- When a refrigerator door reaches its end of travel, a stop plate under it takes the blow. This piece, inside the door, anchors that plate and passes its moment into the plastic bottom cap and the foam.
- Datum: hinge pin's axis and the cap's inner floor. Two M5 × 12 screws come up 25 and 80 mm left of the axis, through the 3 mm plate and the 2.5 mm floor.
- Load: a 50 N push at the handle, 528 mm from the pin, turns the plate about the upright axis with 26.4 N·m.
- Room: from 13 to 370 mm left of the axis, and 16 mm to front and rear of it. Foam fills the space above.
- It is out of reach once the door is foamed, so its threads must last.
- 12,000 a year.

The two screws stand 55 mm apart, so 26.4 N·m loads each with 26.4 / 0.055 = 480 N sideways. Plastic and foam cannot take that at two points; a long steel flat can spread it.

- **Length.** The flat is 200 mm long and lies in a channel of the cap. Its 5 mm edges press on the channel's walls with at most 26,400 × 6 / (5 × 200²) = 0.8 MPa. At half the length it would be four times as much.
- **Width.** 20 mm leaves 15 mm beside a screw hole. Even if that section took the whole moment, it would see about 80 MPa, and S235 yields at 235 MPa.
- **Thickness.** 5 mm gives the M5 threads one diameter of engagement. The screws reach 6.5 mm past the cap's floor, so they use all of it.
- **Making.** Standard flat bar is sawn, then drilled and tapped twice. Before the door is foamed, tape must cover both holes from above, or foam fills the threads; the screws' tips later pierce it. Mild steel is enough at these stresses.

The part in CadQuery (millimetres):

```python
"""Stop backing. A tapped flat, foamed in, that spreads the stop's moment along the door.
The hinge pin's axis is at (PIN_X, PIN_Y), not at the origin; z = 0 is the cap's inner floor."""

import cadquery as cq

PIN_X = 283
PIN_Y = -36
STOP_SCREWS = (-80, -25)
STOP_BAR = (200, 20, 5)
STOP_BAR_X = PIN_X - 15

result = (
    cq.Workplane("XY")
    .center(STOP_BAR_X - STOP_BAR[0] / 2, PIN_Y)
    .rect(*STOP_BAR[:2])
    .extrude(STOP_BAR[2])
    .cut(
        cq.Workplane("XY")
        .pushPoints([(PIN_X + x, PIN_Y) for x in STOP_SCREWS])
        .circle(5 / 2)
        .extrude(STOP_BAR[2])
    )
)
```
